This part seals two stainless steel knife-edge flanges in an ultra-high-vacuum line. Dimensions are taken from the common axis and from the plane where the flange faces meet.

- Recess wall in both flanges: 48.3 mm diameter. It must centre the part, with at least 0.2 mm of diametral play.
- Knife tips: 41.9 mm circle, 0.65 mm either side of the plane when closed. Outer flanks slope away from the plane at 20 degrees.
- Recess floors: 1.2 mm either side of the plane. The part must not stop the faces from meeting.
- Central passage: 35 mm diameter, to stay clear.
- Closing force: about 60 kN. Lasting deformation is acceptable, as the part is used once.
- Vacuum of 1e-12 mbar inside, air outside; helium-tight after a bake at 250 °C. No corrosive gases.
- Either face may go up.
- 100,000 a year, at low cost.

Helium tightness and the bake rule out rubber, so the knives must form their seal in soft metal. Oxygen-free copper, quarter-hard and bare, gives off little gas and expands almost as stainless steel does.

The closed tips stand 1.3 mm apart. A thickness of 2.0 mm lets each sink 0.35 mm, and still fits between floors 2.4 mm apart.

The 48.0 mm rim centres in the recess with 0.3 mm of play. That leaves the wall little part in containing the displaced copper, which is the price of easy entry. The 37.0 mm bore clears the passage by 1 mm a side when centred and keeps 2.45 mm of copper inside the knife circle, more than the thickness.

Both faces are plain, so either can go up. At 100,000 a year it is stamped from rolled strip, with rim and bore cut in one stroke. Whether 60 kN closes the joint fully needs a test.

The part in OpenSCAD (millimetres):

```openscad
// Gasket. Quarter-hard oxygen-free copper, bare; both faces seal.
// z = 0 is the lower face; the plane where the flange faces meet is at z = 1.

$fn = 96;

outside_d = 48.0;  // centres in the 48.3 recess of a CF40 flange (ISO 3669)
bore_d = 37.0;  // CF40 gasket bore, inside the flange's 41.9 knife-edge circle
thickness = 2.0;  // CF40 standard: each knife edge sinks 0.35 before the flanges meet

module gasket() {
    linear_extrude(height = thickness)
        difference() {
            circle(d = outside_d);
            circle(d = bore_d);
        }
}

gasket();
```
